- Sliding stem of a gas-switching valve for trace analysis; 200 a year.
- Heights are from the deck. The body has a 6 mm bore from z = 20 to its top at 58.
- Ports of 1 mm enter the bore: bypass 29.5, line 33.5, trap and split 37.5, link 41.5.
- Stem up: link joined to trap, bypass to line. Stem 4 mm lower: trap joined to line, link and bypass shut.
- Bought seals for this bore need grooves 2 wide with a 3.6 mm root. No metal may rub in the bore.
- A shelf with a 9 mm hole lies at z = 70 to 74. Body and shelf may serve as stops.
- Above, an air cylinder's coupling has, with the stem up, an 8.2 mm socket from z = 80 to 88.5 with a 3 mm cross pin at 83.5. It pushes with 126 N, pulls with 94 N, and may be slightly out of line.
- 200 °C; the sample must not stick to the surface.

Two chambers that move 4 mm do all the switching. Of the four seals, at z = 27.5, 35.5, 43.5 and 47.5, the lower three bound them, and the top one helps to shut the link in when the stem is down. At either end of the stroke each seal lies at least 2 mm from any port's axis. Between the lower three, the stem is waisted to 4.6 mm so that gas can pass along it.

The lands are 5.7 mm in the 6 mm bore: the seals carry the stem and no metal touches.

A 12 mm collar from z = 62 to 70 meets the shelf when up and the body after 4 mm. The valve's own parts thus set the stroke, and the cylinder's force doesn't pass through the thin grooves.

Along the pin the 7 mm neck has 0.6 of play each way in the coupling. Across it the 4 mm eye has 0.5 on the 3 mm pin only without load: pulled or pushed, the pin settles in the middle of the eye's round top or bottom. If the coupling is 0.2 out of line, the pull then presses the stem sideways with up to 94 × 0.2 / 0.46 = 41 N, which goes into the seals and can bring metal against the bore. Here the stem as drawn misses the need: the eye must become a slot, 4 mm high and 5.2 mm wide across the pin, whose flats leave the pin 0.6 each way under load too. Beside the eye 12 mm² remain, and the pull makes 94 / 12 = about 8 MPa there; beside the slot it would be 5.8 mm² and about 16 MPa, still little for 316.

It is turned from 316 bar, all lands and grooves in one chucking so that they run true, then inert-coated.

The model, in build123d:

```python
"""Valve stem. Up, its waists join the link to the trap and the bypass to the line; down, the trap to the line. Its collar stops on the shelf and on the body."""

from build123d import *

UP = (0, 0, 1)
RIGHT = (1, 0, 0)
CUT = Mode.SUBTRACT
TRAP_Z = 37.5
VALVE_TOP = 58
VALVE_BORE = 6
VALVE_STROKE = 4
STEM_RINGS = [TRAP_Z + VALVE_STROKE * k for k in (-2.5, -0.5, 1.5, 2.5)]  # at either end of the stroke each lies at least 2 from any port's axis
STEM_LAND = VALVE_BORE - 0.3
STEM_WAIST = 4.6
STEM_ROOT = 3.6
STEM_GROOVE = 2
STEM_WAISTS = [(low + 1.6, high - 1.6) for low, high in zip(STEM_RINGS, STEM_RINGS[1:3])]
STEM_COLLAR_D, STEM_NECK, STEM_TOP, STEM_EYE_Z, STEM_EYE = 12, 7, 87, 83, 4
SHELF_H = 70


def seat(at, way=UP, across=None):
    """The place at a point whose z points along way."""
    return Plane(tuple(at), x_dir=across, z_dir=way).location


def moved(points, by):
    return [tuple(Vector(p) + Vector(by)) for p in points]


def rounds(points, way, d, length, mode=Mode.ADD):
    with Locations(*[seat(p, way) for p in points]):
        Cylinder(d / 2, length, align=(Align.CENTER, Align.CENTER, Align.MIN), mode=mode)


def bores(points, way, d, depth):
    rounds(points, way, d, depth, CUT)


def holes(points, way, d, reach=9):
    """Through holes that reach to both sides of their points."""
    bores(moved(points, Vector(way) * -reach), way, d, 2 * reach)


def turned(*profile, mode=Mode.ADD):
    """A body of revolution about z, from (diameter, z) points."""
    with BuildSketch(Plane.XZ) as half:
        Polygon(*[(d / 2, z) for d, z in profile], align=None)
    revolve(half.sketch, Axis.Z, mode=mode)


with BuildPart() as stem:
    low, collar = STEM_RINGS[0] - 3, VALVE_TOP + VALVE_STROKE
    turned((0, low), (STEM_LAND - 1.2, low), (STEM_LAND, low + 1), (STEM_LAND, collar), (STEM_COLLAR_D, collar), (STEM_COLLAR_D, SHELF_H), (STEM_NECK, SHELF_H), (STEM_NECK, STEM_TOP - 0.5),
           (STEM_NECK - 1, STEM_TOP), (0, STEM_TOP))
    for root, start, end in [(STEM_ROOT, z - STEM_GROOVE / 2, z + STEM_GROOVE / 2) for z in STEM_RINGS] + [(STEM_WAIST, *waist) for waist in STEM_WAISTS]:
        turned((root, start), (VALVE_BORE, start), (VALVE_BORE, end), (root, end), mode=CUT)
    holes([(0, 0, STEM_EYE_Z)], RIGHT, STEM_EYE)

result = stem.part
```
